Twenty a year of a hollow hydraulic ram that unlocks three steel pawls in seawater. Heights are from the fixed stainless shoulder on which it rests; it rises 22.

- Guides: a band of 64 bore at −39 to −33, and one of 78 bore at 114 to 120.
- Fixed seals: 75 bore at 70 to 77, with a wiper whose lip starts at 62; 78 bore at 103 to 110, with a wiper up to 128. Oil at up to 90 bar between the seals lifts the ram.
- Upper stop: a roof at 152.
- Return spring: 67.5 outside, 50.5 inside, between that roof and a floor in the ram at 60; 590 to 1,590 N.
- Pawl heels: they wait at radius 31.5, height 5.5, and must be lifted over the whole stroke. Each is a fork, with a gap of 11 between its prongs. With the ram at rest they also swing freely in to radius 25.7, up to height 36.6.
- A liner, 49 outside, hangs down to 66. A 40 mm cable passes through.

The ram rests on stainless and pushes steel heels, wet and unlubricated, so I make it of phosphor bronze, which doesn't gall on them. It is round throughout and is turned from bar in two settings.

The step from 75 to 78 gives 360 mm², or 2.9 kN at 80 bar. The step stays between the seals over the whole stroke. It and both ends of the sealed length have 20° lead-ins, so that the seals' lips aren't cut at assembly.

A 69 mm bore takes the spring and leaves a wall of 3 mm, which sees about 120 MPa at 90 bar. Below the spring the bore is 50.5 round the liner, then narrows to 45 for the cable, with a 5 mm radius at the foot.

A collar, 69 across and 5 high, rests on the shoulder and lifts the heels on its flat top. The waist above it is 50 across, so the heels swing past with the ram at rest, with 0.7 mm to spare: their prongs reach in to 25.1 from the axis, but 5.5 to the side of it, which is a radius of √(25.1² + 5.5²) = 25.7.

The model, in build123d:

```python
"""The ram. The shoulder on which it rests is at z = 43, so heights here are 43 more than in the brief."""

from math import radians, tan
from build123d import *

PASSAGE_D = 45
SLIDER_D, SLIDER_FOOT = 64, -44
ROD_D, PISTON_D, STROKE = 75, 78, 22
RUNNING_PLAY = 0.05
COLLAR_D, COLLAR_Z, COLLAR_H, WAIST_D, WAIST_R = 69, 43, 5, 50, 2  # the collar rests on a shoulder of the body, and lifts the heels
ROD_Z, STEP_Z, ROD_TOP = 80, 120, 173
LEAD_ANGLE, LEAD_DEPTH = 20, 1  # the ram's three lead-ins start inside the free lips of seals and wipers
LEAD_L, STEP_L = (depth / tan(radians(LEAD_ANGLE)) for depth in (LEAD_DEPTH, (PISTON_D - ROD_D) / 2))
SPRING_FITTED = 92
SPRING_ROOM_D, SPRING_Z = 69, ROD_TOP + STROKE - SPRING_FITTED  # the spring stands in the ram, on a floor that drains into the cable passage
LINER_FOOT = 109
LINER_ROOM_D, LINER_ROOM_Z = 50.5, LINER_FOOT - STROKE - 1
SLEEVE_R, ROD_R, PISTON_R = ((d - RUNNING_PLAY) / 2 for d in (SLIDER_D, ROD_D, PISTON_D))
SLIDER_OUTSIDE = [(SLEEVE_R, SLIDER_FOOT, -1), (SLEEVE_R, COLLAR_Z), (COLLAR_D / 2, COLLAR_Z, -0.3), (COLLAR_D / 2, COLLAR_Z + COLLAR_H, 0.5),
                  (WAIST_D / 2, COLLAR_Z + COLLAR_H, WAIST_R), (WAIST_D / 2, ROD_Z, WAIST_R), (ROD_R - LEAD_DEPTH, ROD_Z), (ROD_R, ROD_Z + LEAD_L, 3),
                  (ROD_R, STEP_Z), (PISTON_R, STEP_Z + STEP_L, 2), (PISTON_R, ROD_TOP - 0.7 * LEAD_L), (PISTON_R - 0.7 * LEAD_DEPTH, ROD_TOP)]
SLIDER_INSIDE = [(SPRING_ROOM_D / 2, ROD_TOP, -0.8), (SPRING_ROOM_D / 2, SPRING_Z, 0.7), (LINER_ROOM_D / 2, SPRING_Z, -0.5), (LINER_ROOM_D / 2, LINER_ROOM_Z),
                 (PASSAGE_D / 2, LINER_ROOM_Z - 3, 3), (PASSAGE_D / 2, SLIDER_FOOT, 5)]


def outline(corners, plane=Plane.XZ):
    """A sketch through the corners; a corner's third figure rounds it, or chamfers it if negative."""
    with BuildSketch(plane) as sketch:
        Polygon(*[corner[:2] for corner in corners], align=None)
        for u, v, *edge in corners:
            if edge:
                vertex = sketch.vertices().sort_by_distance((u, v, 0))[0]
                fillet(vertex, edge[0]) if edge[0] > 0 else chamfer(vertex, -edge[0])
    return sketch.sketch


with BuildPart() as slider:
    revolve(outline(SLIDER_OUTSIDE + SLIDER_INSIDE), Axis.Z)

result = slider.part
```
